- Last gear of a conveyor drum drive: a small pinion inside it turns the drum cover it is fixed to.
- Datum: the cover's seat face, z = 0, and the drum axis.
- Pinion: 16 straight teeth, module 1.5, 20°, profile shift +0.6, tip diameter 28.8 mm. Its axis is 36.75 mm off the drum axis, its teeth from z = 1 to 25.
- Seat: a recess of 126 mm diameter, 3 mm deep, in cast aluminium. Six bosses, 12 mm across, stand on a 115 mm circle at 30°, 90° and so on, and may be drilled 16 mm deep.
- Room: shell bore 130 mm outside; standing housing from z = 25.5, with a nose 52 mm across that reaches in to z = 3.
- Load: 104 Nm in either direction, in oil, at 67 rpm.
- 3,000 a year.

The centre distance sets the size: 36.75 + 12 mm is a pitch radius of 48.75 mm, or 65 teeth at module 1.5. They take the pinion's +0.6 shift, so the distance stays standard.

The mesh carries 104 Nm / 48.75 mm = 2,130 N. Nitrided 31CrMoV9 gives hard flanks with little distortion, so the teeth are broached before hardening. They run straight through the 24 mm width, as the broach needs; 23 mm of it meets the pinion.

The outside is 125.92 mm, to drop into the recess. Two 5 mm spring pins at 90° and 270° take the torque, 104 / 0.115 = 904 N each. Four M4 screws in the other bosses only clamp. Their heads sink 4.5 mm, clear of the standing housing. The 8 mm counterbores leave about 1.5 mm to the outside and 2 mm to the tooth roots.

The model, in build123d:

```python
"""Ring gear."""

from math import acos, atan, cos, degrees, pi, radians, sin, tan
from typing import NamedTuple
from build123d import *

UP = (Align.CENTER, Align.CENTER, Align.MIN)
EDGE = 0.3  # broken edges
PRESSURE_ANGLE = 20
BACKLASH = 0.06


class Gear(NamedTuple):
    module: float
    teeth: int
    helix: float = 0  # positive for a right hand
    shift: float = 0

    @property
    def pitch_d(self):
        return self.module * self.teeth / cos(radians(self.helix))

    @property
    def tip_d(self):
        return self.pitch_d + 2 * self.module * (1 + self.shift)

    @property
    def root_d(self):
        return self.tip_d - 4.5 * self.module

    @property
    def lead(self):
        return pi * self.pitch_d / tan(radians(self.helix))


class Ring(NamedTuple):
    bore: float
    d: float
    width: float


def polar(radius, angle):
    return radius * cos(radians(angle)), radius * sin(radians(angle))


SPRING_PIN = Ring(3, 5, 28)
M4_CLEAR = 4.5
SPIGOT_PLAY = 0.08
RING_GEAR = Gear(1.5, 65, 0, 0.6)
RING = Ring(96.5, 126, 24)
RING_BOSSES = 6
RING_SCREW_R = 57.5
RING_SINK_D = 8
RING_SINK = 4.5
RING_TURN = 180 / RING_BOSSES  # the first boss stands at 30 degrees
RING_XY = [polar(RING_SCREW_R, RING_TURN + 360 * k / RING_BOSSES) for k in range(RING_BOSSES)]
PIN_XY = RING_XY[1::3]
SCREW_XY = [xy for xy in RING_XY if xy not in PIN_XY]


def toothed(gear, root_d, tip_d, thinning):
    """The outline of involute teeth, one of them on +x."""
    pressure = atan(tan(radians(PRESSURE_ANGLE)) / cos(radians(gear.helix)))
    base_r = gear.pitch_d / 2 * cos(pressure)
    at_base = (pi / 2 + 2 * gear.shift * tan(radians(PRESSURE_ANGLE))) / gear.teeth - thinning / gear.pitch_d + tan(pressure) - pressure
    first_r = max(base_r, root_d / 2)
    radii = [first_r + (tip_d / 2 - first_r) * k / 4 for k in range(5)]
    flank = [(r, degrees(at_base - tan(acos(base_r / r)) + acos(base_r / r))) for r in radii]
    pitch, foot, top = 360 / gear.teeth, flank[0][1], flank[-1][1]
    with BuildSketch() as outline:
        with BuildLine():
            for middle in (k * pitch for k in range(gear.teeth)):
                for side in (-1, 1):
                    Spline([polar(r, middle + side * half) for r, half in flank])
                    if first_r > root_d / 2:
                        Line(polar(root_d / 2, middle + side * foot), polar(first_r, middle + side * foot))
                CenterArc((0, 0), tip_d / 2, middle - top, 2 * top)
                CenterArc((0, 0), root_d / 2, middle + foot, pitch - 2 * foot)
        make_face()
    return outline.face()


def ring_gear_opening():
    return toothed(RING_GEAR, RING.bore, RING_GEAR.tip_d + RING_GEAR.module / 2, -BACKLASH)


with BuildPart() as ring:
    Cylinder((RING.d - SPIGOT_PLAY) / 2, RING.width, align=UP)
    chamfer(ring.edges().filter_by(GeomType.CIRCLE), 2 * EDGE)
    extrude(ring_gear_opening(), RING.width, dir=(0, 0, 1), mode=Mode.SUBTRACT)
    with Locations((0, 0, RING.width)), Locations(*SCREW_XY):
        CounterBoreHole(M4_CLEAR / 2, RING_SINK_D / 2, RING_SINK)
    with Locations(*PIN_XY):
        Hole(SPRING_PIN.d / 2)

result = ring.part
```
